On a toy's leg axle, a spring presses a toothed PA6 ring against a gear, and a carrier is needed that seats the spring and takes up to 0.25 N m from the ring to the axle with little play; at two per toy, 400,000 a year. Measured from the gear's end face, the ring is a disc of 11.7 mm diameter from 0 to 2 mm, with two opposite ears 3 mm wide that reach 14.6 mm across, and a collar of 6.6 mm that ends at 5 mm, and it must be free to move back 1.4 mm. The spring is 9 mm outside and 7 mm inside and must be 9.5 mm long behind the disc, where it presses with 26.5 N; the axle is a 4 mm hexagon with one corner milled to 1.9 mm from its centre, and a retaining clip on it stops the carrier at 13 mm.

A cup does both jobs in the length given. Its floor is 1.5 mm thick, from the clip at 13 mm to the spring's seat at 11.5 mm, so the clip takes the spring's thrust.

The wall is about 1.2 mm thick and surrounds the ring. Two slots, 3.1 mm wide at the bottom and open at the rim, take the ears. They end 1.4 mm behind the ring, which is the travel asked for.

A boss inside the spring centres it and lengthens the bore to 6 mm, of which 5.6 mm grip the axle and 0.4 mm is chamfer. It stops 2 mm short of the ring's collar, so 0.6 mm remains at full travel.

The bore copies the hexagon with its missing corner, 0.05 mm tight across the flats. It goes on one way only, has no play, and has a chamfer to start the press fit. Acetal keeps its grip and slides well against the PA6 ears. Bore, slots and inside all draw one way in an injection mould.

CAD program (CadQuery, mm):

```python
"""Clutch cup. Tight on the axle. It seats the spring, and takes the torque from the ring.
The gear's end face is at z = -9.6; the cup lies below it, floor down."""

import math
import cadquery as cq

DRAFT = 0.6
PLAY = 0.1  # of an ear in its slot, both sides together
END_PLAY = 0.2
TIGHT = 0.05
AXLE_AF = 4
AXLE_FLAT = 1.9
SLEEVE_D = 12
SLEEVE_END = -9.6
DOG_HIGH = 1
RING_THICK = 2
RING_HUB = 6.6
SPRING_FITTED = 9.5
CUP_D, CUP_FLOOR, CUP_BOSS, RING_EAR = 14.6, 1.5, 4.5, 3
SPRING_Z = SLEEVE_END - RING_THICK - SPRING_FITTED
CUP_RIM, CUP_SLOT_END = SLEEVE_END - END_PLAY, SLEEVE_END - RING_THICK - DOG_HIGH - 2 * END_PLAY


def slope(angle):
    return math.tan(math.radians(angle))


def hexagon(across, flat):
    """The corners of a hexagon whose top corner is cut off at flat."""
    x, y = across / 2, across / 2 / math.sqrt(3)
    top = across - flat * math.sqrt(3)
    return [(top, flat), (x, y), (x, -y), (0, -2 * y), (-x, -y), (-x, y), (-top, flat)]


def axle_socket(mouth, end, tight=TIGHT, lead=0.4):
    """A bore for the axle, with its lead-in."""
    across, flat = AXLE_AF - tight, AXLE_FLAT - tight / 2
    deep = lead + 0.1
    bore = cq.Workplane("XY", origin=(0, 0, mouth)).polyline(hexagon(across, flat)).close().extrude(end - mouth)
    lead_in = (
        cq.Workplane("XY", origin=(0, 0, mouth))
        .polyline(hexagon(across + 2 * lead, flat + lead))
        .close()
        .workplane(offset=math.copysign(deep, end - mouth))
        .polyline(hexagon(across + 2 * (lead - deep), flat + lead - deep))
        .close()
        .loft(ruled=True)
    )
    return bore.union(lead_in)


def cup_slots():
    low = (RING_EAR + PLAY) / 2
    high = low + (CUP_RIM - CUP_SLOT_END) * slope(DRAFT)
    return (
        cq.Workplane("YZ")
        .polyline([(-low, CUP_SLOT_END), (low, CUP_SLOT_END), (high, CUP_RIM), (-high, CUP_RIM)])
        .close()
        .extrude(CUP_D / 2 + 1, both=True)
    )


bottom, boss_top = SPRING_Z - CUP_FLOOR, SPRING_Z + CUP_BOSS
outer, inner, boss = (CUP_D - 0.25) / 2, (SLEEVE_D - 0.1) / 2, RING_HUB / 2

cup = (
    cq.Workplane("XZ")
    .polyline([
        (0, bottom),
        (outer, bottom),
        (outer + (CUP_RIM - bottom) * slope(DRAFT), CUP_RIM),
        (inner + (CUP_RIM - SPRING_Z) * slope(DRAFT), CUP_RIM),
        (inner, SPRING_Z),
        (boss + CUP_BOSS * slope(DRAFT), SPRING_Z),
        (boss, boss_top),
        (0, boss_top),
    ])
    .close()
    .revolve(360, (0, 0), (0, 1))
    .cut(cup_slots())
    .cut(axle_socket(boss_top, bottom))
)

result = cup
```
